- A live lathe centre has a tapered roller bearing and a thrust ball bearing in line on one spindle. This part passes the end thrust from one to the other and turns with them.
- Datum: the back face of the roller bearing's cone. It is flat from Ø16.2 to Ø24; outside that, the rollers and their cage must stay free.
- The thrust bearing's turning washer lies 2 mm behind the datum: bore 15, outside Ø28, balls on a circle of about Ø21.5. It needs backing behind the balls.
- Both rings are pressed on a Ø15.005 journal, which runs through this part.
- Thrust: 1.5 kN at 2,800 rpm, in grease. Uneven faces would load the balls unevenly.
- Needed: 5,000 a year.

A plain ring does this job, and its accuracy lies in its two faces. It is turned and parted from 100Cr6 bar, hardened, then ground to 2 mm with the faces parallel within 0.004 mm, so that the balls share the load.

The outside diameter is 23 mm. That reaches past the 21.5 mm ball circle, so the washer is backed where the balls press, and it stays inside the cone's 24 mm face, away from the rollers.

The bore is 15.2 mm, about 0.1 mm clear of the journal on each side. The ring slides on without a press and settles flat between its neighbours, which clamp it. Against the cone it bears from 16.2 to 23 mm, an area of 209 mm², so 1.5 kN makes only about 7 MPa.

The part in CadQuery (millimetres):

```python
"""Spacer."""

import cadquery as cq

SPACER_BORE, SPACER_D, SPACER_W = 15.2, 23, 2  # backs the thrust washer past its ball circle

result = (
    cq.Workplane("XY")
    .circle(SPACER_D / 2)
    .circle(SPACER_BORE / 2)
    .extrude(SPACER_W)
)
```
